- One of two side plates that carry a breaker's spring mechanism. Datum: panel face at the breaker's middle; x sideways, y toward the line end, z out (mm).
- Inner face at x 14.4; the channel wall is at 16.5.
- Screwed to pads at z 22: x 19.5, y -22.5 and 12.5, screws 2.9 with 5.5 heads. The pad pockets are 7.6 wide and end at x 22.7.
- Three pins with 3 mm ends, riveted in: (y 18.5, z 53), (-20, 33.5) and (-2.5, 28.5). The first brings up to 235 N.
- A trip bar, 5.9 diameter, turns at (-35, 46). It is fitted from the front and always loaded toward the panel.
- A 14 mm shaft turns at (-11, 20) and must clear.
- A hardened 4 mm pin swings up and must stop with its axis at (3.4, 24.2).
- 100,000 a year.

The three riveted pins and the trip bar's bearing sit in one stamped plate, so a single die sets their distances. It is S355, 1.2 thick and zinc plated. The worst pin presses on its hole with 235 / (3 x 1.2) = 65 MPa, so thicker steel isn't needed.

Two 7 wide feet are bent outward at an inner radius of 1. The screw heads reach to within 1.75 of the plate's middle, so an upward pull hardly bends the feet. Between them the lower edge is cut to z 24.3, just above the bends.

The trip bar lies in a 6.1 slot, open at the front. Its load holds it in the closed end, so no cap is needed.

A 14.3 arc clears the shaft. A rounded notch in the lower edge catches the swinging pin. Its radius of 2.3 is close to the pin's 2, so the contact pressure is lower than on a flat edge.

The part in CadQuery (millimetres):

```python
"""Right frame plate."""

import math

import cadquery as cq

LENGTH = 165
SEAM = 40
FACE = 66
CLEARANCE = 3.2
BAR, FORK, CRADLE = (-11, 20), (-2.5, 28.5), (18.5, 53)
LATCH, TRIP = (-20, 33.5), (-35, 46)
CRANK = (15, -1)
OPEN = 20
PIN_D = 4
SHAFT_D = 14
TRIP_D = 6
STEEL_T = 1.2
STEEL_R = 1
UPPER_X = 1.1
FRAME_X = 14.4
FEET_Y, FEET_Z, FEET_W, FEET_X, FEET_SCREW_X = (-22.5, 12.5), 22, 7, 22.4, 19.5


def turned(point, angle):
    c, s = math.cos(math.radians(angle)), math.sin(math.radians(angle))
    return point[0] * c - point[1] * s, point[0] * s + point[1] * c


crank = turned(CRANK, OPEN)
ARM_PIN = (BAR[0] + crank[0], BAR[1] + crank[1])
PINS = {  # body, length between the shoulders, riveted ends
    "Frame pin": (PIN_D - 0.1, 2 * FRAME_X, 3),
    "Link pin": (3.4, 2 * UPPER_X, 2.5),
}

x, z, edge = FRAME_X + STEEL_T, FEET_Z + STEEL_T, FEET_Z + STEEL_T + STEEL_R + 0.1
back, front, shoulder, top = TRIP[0] - 6.5, CRADLE[0] + 4, TRIP[1] + 3.5, CRADLE[1] + 4
(a, b), (c, d) = ((y - FEET_W / 2, y + FEET_W / 2) for y in FEET_Y)

# The section of the bent strip
strip = (
    cq.Workplane("XZ")
    .moveTo(FEET_X, FEET_Z)
    .lineTo(x + STEEL_R, FEET_Z)
    .tangentArcPoint((FRAME_X, z + STEEL_R), relative=False)
    .lineTo(FRAME_X, FACE)
    .lineTo(x, FACE)
    .lineTo(x, z + STEEL_R)
    .tangentArcPoint((x + STEEL_R, z), relative=False)
    .lineTo(FEET_X, z)
    .close()
    .extrude(LENGTH / 2, both=True)
)

# every load presses the trip bar into the closed end
trip_slot = (
    cq.Workplane("YZ")
    .center(TRIP[0], TRIP[1] + 4)
    .slot2D(8 + TRIP_D + 0.1, TRIP_D + 0.1, 90)
    .extrude(FEET_X)
)
side = (
    cq.Workplane("YZ")
    .polyline([(a, 0), (b, 0), (b, edge), (c, edge), (c, 0), (d, 0), (d, 38), (front, 47), (front, top),
               (CRADLE[0] - 4, top), (6, shoulder), (back, shoulder), (back, SEAM), (a, 30)])
    .close()
    .extrude(FEET_X)
    .cut(trip_slot)
    .edges("|X")
    .filter(lambda e: e.Center().z > TRIP[1] + 0.5 or edge + 1 < e.Center().z < TRIP[1] - 1)
    .fillet(1)
)

shaft_hole = cq.Workplane("YZ").center(*BAR).circle(SHAFT_D / 2 + 0.15).extrude(FEET_X)
# the coupling pin stops here when the contacts open
pin_stop = cq.Workplane("YZ").center(ARM_PIN[0], ARM_PIN[1] - 0.3).circle(PIN_D / 2 + 0.3).extrude(FEET_X)
pin_holes = (
    cq.Workplane("YZ")
    .pushPoints([CRADLE, LATCH, FORK])
    .circle(PINS["Frame pin"][2] / 2)
    .extrude(FEET_X)
)
screw_holes = (
    cq.Workplane("XY")
    .pushPoints([(FEET_SCREW_X, y) for y in FEET_Y])
    .circle(CLEARANCE / 2)
    .extrude(FACE)
)

plate = (
    strip.intersect(side)
    .cut(shaft_hole)
    .cut(pin_stop)
    .cut(pin_holes)
    .edges("|Z and >X")
    .fillet(1)
    .cut(screw_holes)
)

result = plate
```
